This beam is the backbone of one track of a 750 kg laden carrier; 200 are needed a year. Measure from its rear end and its top face. Wheel axles cross below it at 88, 304, 520 and 736, in sleeves 30 across whose centres lie 95 below the top; 6 mm bracket plates flank the beam there, between wheels 56 apart. Cross members meet its inner side at 211 and 800, with their tops level with its own, and the beam ends at 825. A 3 mm cap is welded over that front end and folds back under it at 45 degrees. An idler wheel, 160 across and 24 wide, has its axis 67 behind the rear end and 24 above the top, and slides forward by 40. The track's guide horns need the rear lower corner free below a slope 50 long and 30 high. At worst the full 7.4 kN enters at the cross members while a ridge carries the beam midway between them. Mud and water are constant.

The brackets leave 44 mm of width and the sleeves 80 mm of height, so standard 80 x 40 x 3 box tube in S235 fits and gives flat sides to weld to. It is sawn to 825. On the ridge, each cross member brings 3.7 kN at 295 mm: 1.09 kN m on about 13.5 cm3, or 81 MPa, a third of yield.

The idler's rim dips into the tube. With the idler fully forward, the rim crosses the top face 49 mm from the rear end. A slot 58 long and 30 wide, with 8 mm corners, is milled through the top wall only; it leaves 9 mm ahead of the rim and 3 on each side. The slot leaves the side walls whole.

The rear lower corner is cut away over 55 x 34 for the guide horns. The front lower corner is cut at 45 degrees, 24 x 24, to suit the fold of the cap. The cap shuts this end, so without a drain, water and silt that come in by the slot and the open rear would lie behind it when the carrier stands nose down, and rust the tube from inside. A 10 mm hole through the bottom wall, on its centreline at 785, lets them out; the small puddle ahead of it follows once the carrier stands level. The hole's edge stays 11 mm behind the corner cut, which leaves room for the cap's weld, and the ridge's bending there is only a twentieth of its peak.

The model, in build123d:

```python
"""Track beam, about its middle: x forward, z up; the rear end is at x = -412.5 and the top face at z = 40."""

from build123d import *

TUBE_W = 40
TUBE_H = 80
TUBE_WALL = 3
LIGHT_WALL = 2.5
TUBE_R = 4
VENT_D = 4
BEAM_X0 = 195
BEAM_X1 = 1020
BEAM_L = BEAM_X1 - BEAM_X0
BEAM_NOSE, BEAM_TAIL = 24, (55, 34)
IDLER_SLOT_L, IDLER_SLOT_W, IDLER_SLOT_R = 58, 30, 8
DRAIN_D, DRAIN_X = 10, 785  # behind the front cap; x counts from the rear end


def outline(*corners):
    """A sketch through corners (u, v); a third entry (fillet, size) or (chamfer, size) rounds or chamfers that corner."""
    points = [c[:2] for c in corners]
    clockwise = sum(a[0] * b[1] - a[1] * b[0] for a, b in zip(points, points[1:] + points[:1])) < 0
    with BuildSketch() as sketch:
        Polygon(*(points[::-1] if clockwise else points), align=None)
        for u, v, (feature, size) in (c for c in corners if len(c) == 3):
            feature(sketch.vertices().sort_by_distance((u, v, 0))[0], size)
    return sketch.sketch


def pad(sketch, plane, depth, mode=Mode.ADD):
    extrude(plane * sketch, depth, dir=plane.z_dir, mode=mode)


def pins(points, d, z0, z1, plane=Plane.XY, mode=Mode.ADD):
    with BuildSketch() as sketch:
        with Locations(*points):
            Circle(d / 2)
    pad(sketch.sketch, plane.offset(z0), z1 - z0, mode)


def holes(points, d, z0, z1, plane=Plane.XY):
    pins(points, d, z0, z1, plane, Mode.SUBTRACT)


def blocks(points, length, width, z0, z1, radius=0, plane=Plane.XY, mode=Mode.ADD):
    with BuildSketch() as sketch:
        with Locations(*points):
            RectangleRounded(length, width, radius) if radius else Rectangle(length, width)
    pad(sketch.sketch, plane.offset(z0), z1 - z0, mode)


MIDDLE = [(0, 0)]


def tube(width, height, length, wall=LIGHT_WALL, vented=True):
    """Box section along x, about the origin, with a vent for welding in its underside if vented is true."""
    blocks(MIDDLE, width, height, -length / 2, length / 2, TUBE_R, Plane.YZ)
    blocks(MIDDLE, width - 2 * wall, height - 2 * wall, -length / 2, length / 2, TUBE_R - wall, Plane.YZ, Mode.SUBTRACT)
    if vented:
        holes(MIDDLE, VENT_D, -height / 2, 0)


end, low = BEAM_L / 2, -TUBE_H / 2
with BuildPart() as beam:
    tube(TUBE_W, TUBE_H, BEAM_L, TUBE_WALL, vented=False)
    pad(outline((end, low), (end, low + BEAM_NOSE), (end - BEAM_NOSE, low)), Plane.XZ.offset(-TUBE_W / 2), TUBE_W, Mode.SUBTRACT)
    pad(outline((-end, low), (BEAM_TAIL[0] - end, low), (-end, low + BEAM_TAIL[1])), Plane.XZ.offset(-TUBE_W / 2), TUBE_W, Mode.SUBTRACT)
    blocks([(-end, 0)], 2 * IDLER_SLOT_L, IDLER_SLOT_W, 0, TUBE_H / 2, IDLER_SLOT_R, mode=Mode.SUBTRACT)
    holes([(DRAIN_X - end, 0)], DRAIN_D, low, 0)  # through the bottom wall only

result = beam.part
```
